- Brings a push switch inside a toy quadcopter out to the finger, through the belly.
- Datum: the tip of the switch's stem, which points down. The stem is 2.8 mm square, with 0.3 mm chamfers.
- The stem moves up by 2 mm when pushed and stays 1.3 mm up when on. It takes about 2 N.
- The switch's housing starts 3 mm above the datum.
- The belly's floor is 0.75 mm thick, with its inner face 7.65 mm below the datum. It has a round hole of 3.8 mm on the stem's axis.
- The part is put on the stem before the belly is closed. It must not fall out later, even if it works loose from the stem.
- On and off should be told apart by touch.
- 100,000 a year.

A push of 2 N over about 11 mm calls for a stiff, straight post, so this is a small ABS injection moulding.

A cup 4.6 mm square takes the stem in a 2.76 mm socket, a press fit of 0.04 mm. The cup's rim rises 0.9 mm above the stem's tip. With the full 2 mm of travel it stops 0.1 mm short of the switch's housing.

The post is 3.3 mm across under the cup and tapers to 3.1 mm, so it passes the 3.8 mm hole freely. It stands 2.5 mm out of the belly when off and 1.2 mm when on, which a finger can feel. Pushed right in it still shows 0.5 mm, so the finger always reaches it.

Two ribs beside the post make it about 4.5 mm wide down to 0.25 mm above the floor. That is wider than the hole, so a loose cap stays inside.

The model, in CadQuery:

```python
"""Switch cap. The origin is on the tip of the switch's stem, which stands in its cup; two ribs over the bay's floor keep it there."""

import cadquery as cq

PRESS = 0.04
WALL = 1
SHELL = 0.75
FINE_DRAFT = 0.6
BELLY_Z = 15.8
DOOR_PLAY = 0.25
BOARD_Z = 34.2
SWITCH_OUT = 10
SWITCH_STEM = 2.8
BUTTON_D = 3.2
BUTTON_CUP_W = 4.6
BUTTON_CUP_H = 0.9
BUTTON_Z = 13.3


def down(x, y, z):
    return cq.Plane(origin=(x, y, z), xDir=(1, 0, 0), normal=(0, 0, -1))


DOOR_TOP_Z = BELLY_Z + SHELL
STEM_TIP_Z = BOARD_Z - SWITCH_OUT

cup = (
    cq.Workplane("XY", origin=(0, 0, -WALL))
    .rect(BUTTON_CUP_W, BUTTON_CUP_W)
    .extrude(WALL + BUTTON_CUP_H)
    .edges("|Z")
    .fillet(0.6)
)
pocket = (
    cq.Workplane("XY")
    .rect(SWITCH_STEM - PRESS, SWITCH_STEM - PRESS)
    .extrude(BUTTON_CUP_H)
)
cup = (
    cup.cut(pocket)
    .edges(
        cq.selectors.BoxSelector(
            (-SWITCH_STEM / 2, -SWITCH_STEM / 2, BUTTON_CUP_H - 0.1),
            (SWITCH_STEM / 2, SWITCH_STEM / 2, BUTTON_CUP_H + 0.1),
        )
    )
    .chamfer(0.1)
)

button = (
    cq.Workplane(down(0, 0, -WALL))
    .circle(BUTTON_D / 2 + 0.05)
    .extrude(STEM_TIP_Z - WALL - BUTTON_Z, taper=FINE_DRAFT)
)
cap = cup.union(button).faces("<Z").edges().fillet(0.6)

ribs = (
    cq.Workplane(down(0, 0, -WALL))
    .rect(BUTTON_CUP_W, WALL + 0.1)
    .extrude(STEM_TIP_Z - WALL - DOOR_TOP_Z - DOOR_PLAY, taper=FINE_DRAFT)
)

result = cap.union(ribs)
```
